- One of four hooks that hold a drone's cargo box and let it drop. 120 a year.
- Datum: shaft centre, x outboard, z up.
- Shaft: 6 mm h9, cross-drilled for a 2 mm pin, 10 mm long, which must drive the hook.
- Box finger: 3 mm thick along the shaft, from z = -9.5 to -6. It comes in from outboard and ends at x = -0.5; its upright post starts at x = 7.
- Load: 34 N downward in a hard manoeuvre. It must hardly turn the shaft.
- Motion: the shaft turns at least 55°, the hook's foot swinging inboard, and the finger must then fall free. In closing, the hook turns slightly beyond its rest position.
- Room: 4.7 mm either way along the shaft from the finger's centre; the box's edge lies at z = -17.
- Salt air and repeated rubbing.

The load must not turn the shaft, so the toe carries the finger directly under the shaft's centre. Its flat runs only from x = -1 to 0.5. Beyond that the tip falls away by 0.4 mm, which lets the hook turn past its rest position without lifting the box.

The hook is a C milled from 6061, 6 mm thick, so the 3 mm finger stays on it with some play fore and aft. The hub is 11 mm across and leaves 0.5 mm over the finger. The tip ends at x = 6, clear of the post, and the foot at z = -14 swings over the box's edge.

Strength is no issue: 34 N puts about 6 MPa in the 6.5 mm wide back. Wear matters more, so the hook is anodised. The bore is reamed to 6.02 mm, and a 2 mm hole across the hub takes the pin.

CAD program (build123d, mm):

```python
"""Hook. Here y is up, the brief's z, and z runs along the shaft."""

import math
from functools import cache
from build123d import *

def sin(angle):
    return math.sin(math.radians(angle))


def cos(angle):
    return math.cos(math.radians(angle))


def polar(r, angle):
    return r * cos(angle), r * sin(angle)


LEVER_T, HUB_R, HUB_BORE, TOE, PIN_D = 6, 5.5, 6.02, 9.5, 2
CUT = Mode.SUBTRACT


def boss(d, start, end, at=((0, 0),), on=Plane.XY, mode=Mode.ADD):
    """Cylinders at points of a plane, between two heights over it."""
    with Locations(*[on.location * Pos(x, y, (start + end) / 2) for x, y in at]):
        Cylinder(d / 2, abs(end - start), mode=mode)


def bore(d, start, end, at=((0, 0),), on=Plane.XY):
    boss(d, start, end, at, on, CUT)


def hook_profile():
    """The toe bears right under the shaft, so that the load hardly turns it; its tip falls away, so that the hook can turn past its rest position."""
    throat, tip = (TOE - HUB_R) / 2, (6, -TOE - 0.4)
    with BuildSketch() as profile:
        with BuildLine():
            ThreePointArc((0, -HUB_R), (HUB_R, 0), polar(HUB_R, 145))
            FilletPolyline(polar(HUB_R, 145), (-9.5, -4), (-9.5, -10), (-5, -14), (3, -14), (6, -12), tip, radius=2)
            Polyline(tip, (0.5, -TOE), (-1, -TOE))
            ThreePointArc((-1, -TOE), (-1 - throat, throat - TOE), (-1, -HUB_R))
            Line((-1, -HUB_R), (0, -HUB_R))
        make_face()
    return profile.sketch


def lever(profile):
    extrude(profile, LEVER_T / 2, both=True)
    bore(HUB_BORE, -LEVER_T, LEVER_T)
    bore(PIN_D, -12, 12, on=Plane.YZ)


@cache
def make_hook():
    with BuildPart() as hook:
        lever(hook_profile())
    return hook.part


result = make_hook()
```
